Here is the top member of a panelled bookcase door, 18 mm thick, that swings up about a horizontal axis. The axis is 22 mm below the door's top edge and 10 mm behind its face. A deck lies 25.5 mm above the axis and sags up to 1.2 mm at mid-span when loaded. The rail must never touch it.

From the door's centreline, the stiles' shoulders are at 373 mm each side. Their mortises are 6 mm wide, central in the thickness, 14.5 mm deep and open at the top. The stiles carry a 3 mm wide ovolo along their inner edge, 1 mm below the face, which should continue round the corner. The panel's edge is 6 mm thick, lies 6 to 12 mm from the door's back, and ends 28 mm below the top edge.

Dark polished finish, heated rooms. 300 a year.

The deck decides the outer edge. A square front corner would sweep a radius of √(22² + 10²) = 24.2 mm, only 1.3 mm below the deck, and sag would leave 0.1 mm. A 2 mm chamfer brings the largest radius down to 23.4 mm, so 0.9 mm remains under load.

The rail is mahogany, planed and moulded to 38 x 18 mm, cut to 774 mm and routed. Tenons 14 mm long and 6 mm thick, a third of the thickness, enter the stiles with 0.5 mm to spare for glue.

A groove 6 mm wide and 8 mm deep runs the full length. The panel enters it by 7 mm, which leaves 1 mm of play. Running the groove out through the tenons needs no stopped cut and still leaves them 27 mm wide. The ovolo is mitred at both ends to meet those of the stiles.

CAD program (FreeCAD, mm):

```python
"""Top rail of the panelled door, lying face up: x = 0 is the door's centreline, y runs down from its top edge, z forward from its back."""

import math

import FreeCAD as App
import Part
from FreeCAD import Vector

WIDTH = 868
POST_W = 24
SIDE_GAP = 2
FRAME = 38
OVOLO = 4
OVOLO_STEP = 1
DOOR_T, REBATE, TENON, GROOVE = 18, 3, 14, 8  # thickness and joints
EASE = 2  # chamfer on the top rail, which swings clear of a loaded deck
DOOR_W = WIDTH - 2 * POST_W - 2 * SIDE_GAP
LAYER, SHOULDER = DOOR_T / 3, FRAME - REBATE
HANDS = (-1, 1)

corner = DOOR_W / 2 - SHOULDER
length = 2 * (corner + TENON)
radius = OVOLO - OVOLO_STEP

x0 = -length / 2
arc_start = Vector(x0, FRAME, DOOR_T - OVOLO)
arc_end = Vector(x0, FRAME - radius, DOOR_T - OVOLO + radius)
arc_mid = Vector(
    x0,
    FRAME - radius + radius * math.cos(math.pi / 4),
    DOOR_T - OVOLO + radius * math.sin(math.pi / 4),
)
ovolo = Part.Arc(arc_start, arc_mid, arc_end).toShape()
outline = Part.makePolygon([
    arc_end,
    Vector(x0, SHOULDER, DOOR_T),
    Vector(x0, EASE, DOOR_T),
    Vector(x0, 0, DOOR_T - EASE),
    Vector(x0, 0, 0),
    Vector(x0, SHOULDER, 0),
    Vector(x0, SHOULDER, 2 * LAYER),
    Vector(x0, FRAME, 2 * LAYER),
    arc_start,
])
profile = Part.Wire([ovolo] + outline.Edges)
rail = Part.Face(profile).extrude(Vector(length, 0, 0))

# Ovolo mitred at both corners
for s in HANDS:
    mitre = Part.Face(Part.makePolygon([
        Vector(s * corner, SHOULDER, 0),
        Vector(s * (corner - REBATE), FRAME, 0),
        Vector(s * (corner + SHOULDER), FRAME, 0),
        Vector(s * (corner + SHOULDER), SHOULDER, 0),
        Vector(s * corner, SHOULDER, 0),
    ])).extrude(Vector(0, 0, DOOR_T))
    rail = rail.cut(mitre)

# grooved for the panel
groove = Part.makeBox(length, GROOVE, LAYER, Vector(-length / 2, SHOULDER - GROOVE, LAYER))
rail = rail.cut(groove)

cheeks = [
    Part.makeBox(TENON, FRAME, LAYER, Vector(s * (corner + TENON / 2) - TENON / 2, 0, z))
    for s in HANDS
    for z in (0, 2 * LAYER)
]
rail = rail.cut(cheeks)  # cheeks of the tenons

result = rail.removeSplitter()
Part.show(result)
```
